Design the sheet for the magnetic stack of a 12-coil servo motor, 18.2 mm long, which works against a rotor of 8 poles at up to 6,000 rpm and delivers 0.36 N m at peak. About the motor axis, the rotor is 19.4 mm across and needs 0.3 mm of running gap, the frame's bore is 36.8 mm with the stack bonded inside, and each coil of 108 turns of 0.22 mm wire is wound by needle round one tooth, over film 0.2 mm thick. About 500,000 sheets are needed a year, and the winding may reach 105 °C.

Eight poles at 6,000 rpm make the flux alternate at 400 Hz, so thick sheet would waste power in eddy currents. I choose M270-35A, 0.35 mm thick, with the mill's insulating coat. Half a million a year suits a progressive stamping die.

The outside is 36.74 mm, leaving 0.03 mm a side for adhesive, and the bore is 20 mm for the running gap. Twelve parallel teeth, 2.6 mm wide, each gather the flux of 5.2 mm of bore. Narrower teeth would make room for copper, but saturate sooner.

Parallel teeth leave wedge-shaped slots, which the coils fill with shorter outer layers. The ring behind the slots is 2.6 mm at its narrowest. Each slot opens to the bore through a 1.4 mm mouth, wide enough for the winding needle, between tooth tips 0.5 mm thick that hold the film in. Slot corners have a 0.2 mm radius.

The model, in FreeCAD:

```python
"""Stator lamination."""

import math
import FreeCAD as App
import Part
from FreeCAD import Vector

TEETH = 12
LAMINATION_T = 0.35
STACK_D = 36.74
STACK_BORE = 20
TOOTH_W, TOOTH_NECK, TOOTH_ROOT, TIP_T, SLOT_MOUTH, SLOT_R = 2.6, 10.85, 15.25, 0.5, 1.4, 0.2
HALF_PITCH = 180 / TEETH
Z = Vector(0, 0, 1)


def slot_outline():
    """One winding slot, centred on +x."""
    tip = STACK_BORE / 2 + TIP_T
    turn = App.Rotation(Z, HALF_PITCH)
    flank = [turn.multVec(Vector(x, -TOOTH_W / 2, 0)) for x in (TOOTH_NECK, TOOTH_ROOT)]
    half = [Vector(STACK_BORE / 2 - TIP_T, SLOT_MOUTH / 2, 0), Vector(tip, SLOT_MOUTH / 2, 0), *flank]
    root = Vector(TOOTH_ROOT / math.cos(math.radians(HALF_PITCH)), 0, 0)
    return [*(Vector(p.x, -p.y, 0) for p in half), root, *half[::-1]]


points = slot_outline()
slot = Part.Face(Part.makePolygon(points + points[:1])).extrude(Z * LAMINATION_T)
corners = [e for e in slot.Edges if e.BoundBox.ZLength > LAMINATION_T / 2]
slot = slot.makeFillet(SLOT_R, corners)

lamination = Part.makeCylinder(STACK_D / 2, LAMINATION_T)
lamination = lamination.cut(Part.makeCylinder(STACK_BORE / 2, LAMINATION_T))
lamination = lamination.cut([slot.rotated(Vector(0, 0, 0), Z, i * 360 / TEETH) for i in range(TEETH)])

result = lamination
Part.show(result)
```
